Light beams across the entry of a parking tower check that a car isn't too long. Each needs an upright on either side, 3,280 mm apart; one holds an M12 x 1 sensor barrel 80 mm long, the other a 50 mm reflector on an M12 x 1 stud. From the top of the foot plate, which is 110 by 200 mm, the beam's height is 590 mm. Some uprights also carry a safety scanner, facing at right angles to the beam, on two M6 screws at 140 and 300 mm. People will lean on them, say 500 N at the top, and the beam must still hit its reflector. They stand outdoors; 160 are needed a year.

Aim matters more than strength here. I take square tube 60 x 60 x 6 in S235, sawn to 700 mm, drilled, tapped and welded to its foot. Against the weather it is then painted, and a plastic plug closes its top. Under 500 N at the top it tilts by 500 x 700² / (2 x 210,000 x 561,000) = 0.0010 rad. Over 3,280 mm that moves the beam 3 mm, well inside the reflector. The stress is only 19 MPa.

The 6 mm wall is thick enough to tap directly: six turns of M12 x 1, and six of M6. No brackets or weld nuts are needed. The M12 x 1 thread runs through both walls, so the sensor barrel is held at two points 54 mm apart and stands out 10 mm at each end. Both walls must be tapped in one pass, with a thin-shanked tap that reaches through 60 mm and a feed locked to the spindle at 1 mm a turn. Tapped one by one, the two threads would be out of step and the barrel would jam in the second. The scanner's two holes go through one wall only. Every post gets all the holes, so one part serves sensor, reflector and scanner positions.

The model, in OpenSCAD:

```openscad
// Sensor post.

$fn = 96;

FLOOR = 250;
POST = [60, 60, 6];
FOOT = [110, 200, 10];
POST_FOOT_Z = FLOOR + FOOT[2];
SENSOR_POST_L = 700;
LENGTH_BEAM_Z = 850;
SCANNER_Z = 480;
SCANNER_EAR = 80;

module rounded_rectangle(w, h, r) {
    offset(r = r)
        square([w - 2 * r, h - 2 * r], center = true);
}

// A length of rectangular tube, standing on z = 0.
module tube(section, length) {
    wide = section[0];
    high = section[1];
    wall = section[2];
    linear_extrude(height = length)
        difference() {
            rounded_rectangle(wide, high, 2 * wall);
            rounded_rectangle(wide - 2 * wall, high - 2 * wall, wall);
        }
}

difference() {
    tube(POST, SENSOR_POST_L);

    // length beam bolt, through both walls
    translate([0, 0, LENGTH_BEAM_Z - POST_FOOT_Z])
        rotate([90, 0, 0])
            cylinder(d = 12, h = 2 * POST[0], center = true);

    // scanner ears, through the +x wall only
    for (s = [-1, 1])
        translate([0, 0, SCANNER_Z + s * SCANNER_EAR - POST_FOOT_Z])
            rotate([0, 90, 0])
                cylinder(d = 6, h = POST[0]);
}
```
